Two neighbouring push buttons start opposite motions of a hoist, and their contacts must never both close. A part that tips on a pin midway between them has to prevent it mechanically. All sizes count from the pin's axis.

- Pin: steel, 2.5 mm, with slight ridges beside its grooves, held between cheeks 10.3 mm apart. The floor is 5.3 mm below, and 3.5 mm below close to the pin.
- Button feet, one each side: flat underneath, 7.8 mm wide, with a solid edge from 10.1 to 11.7 mm out. At rest they are 2.7 mm above the axis. The stroke is 5 mm, and the contact closes at 3.8 mm.
- Contact plungers: 3 mm wide, from 6.5 to 13.5 mm out on both sides, up to 2.1 mm above the axis. They must move freely.

Either button alone must reach its full stroke. Misuse is 100 N on both at once. Each button makes 2 million presses, at -25 to +40 °C. We need 90,000 pieces a year.

The height of the pads settles whether this works. They lie level with the pin, 2.7 mm under both feet. Two buttons pressed evenly jam there, 1.1 mm before a contact closes. With one fully down, its pad sinks 2.3 mm and the other rises 2.4 mm, just short of the second foot. Even with the rocker's play on its pin, pads less than 2.3 mm below the feet would block a single press.

The pads are rounded to 2 mm radius, so they roll under the flat feet as the part tips about 12°. The arms end in forks with 3.9 mm slots, which leave the plungers 0.45 mm on each side.

At 100 N a foot, the fork is weakest 4 mm from the pad: 400 N mm on 6.8 mm³ is 59 MPa. That is why it is glass-filled nylon.

The pivot hole is 2.85 mm, to run clear of the pin's ridges. This play costs about 0.2 mm of the 1.1 mm. The body is 10 mm wide, so the cheeks guide it.

It is injection moulded, and a side pin in the tool forms the hole.

CAD program (build123d, mm):

```python
"""Rocker."""

from build123d import *

DRAFT = 0.6
PITCH = 30
ROCKER_T = 10
ROCKER_ARM = 11.2
PAD_R = 2
FORK_X = 5.5
HUB_R = 2.8
ROCKER_PIN_D = 2.5
NOSE_W = 3
CUT, KEEP = Mode.SUBTRACT, Mode.INTERSECT
SIDES = (Rot(Z=0), Rot(Z=180))


def span(u0, u1, v0, v1):
    """A rectangle between its edges."""
    return Pos((u0 + u1) / 2, (v0 + v1) / 2) * Face.make_rect(abs(u1 - u0), abs(v1 - v0))


belly = -PAD_R - 0.3
with BuildPart() as rocker:
    with BuildSketch(Plane.XZ):
        with Locations((ROCKER_ARM, -PAD_R)):
            Circle(PAD_R)
        add(span(0, ROCKER_ARM + 1.4, belly, HUB_R), mode=KEEP)
        Polygon((0, belly), (ROCKER_ARM, belly), (ROCKER_ARM, -0.35), (ROCKER_ARM - PAD_R, -0.35), (0, HUB_R - 0.2), align=None)
        mirror(about=Plane.YZ)
        Circle(HUB_R)
        Circle((ROCKER_PIN_D + 0.35) / 2, mode=CUT)  # runs clear of the pin's ridges
    extrude(amount=ROCKER_T, both=True)
    with BuildSketch(Plane.XY.offset(-PAD_R)):
        Rectangle(PITCH, ROCKER_T)
        for side in SIDES:  # the plungers' noses stand in the forks
            add(side * span(FORK_X, PITCH, -NOSE_W / 2 - 0.45, NOSE_W / 2 + 0.45), mode=CUT)
    extrude(amount=2 * HUB_R, both=True, taper=DRAFT, mode=KEEP)

result = rocker.part
```
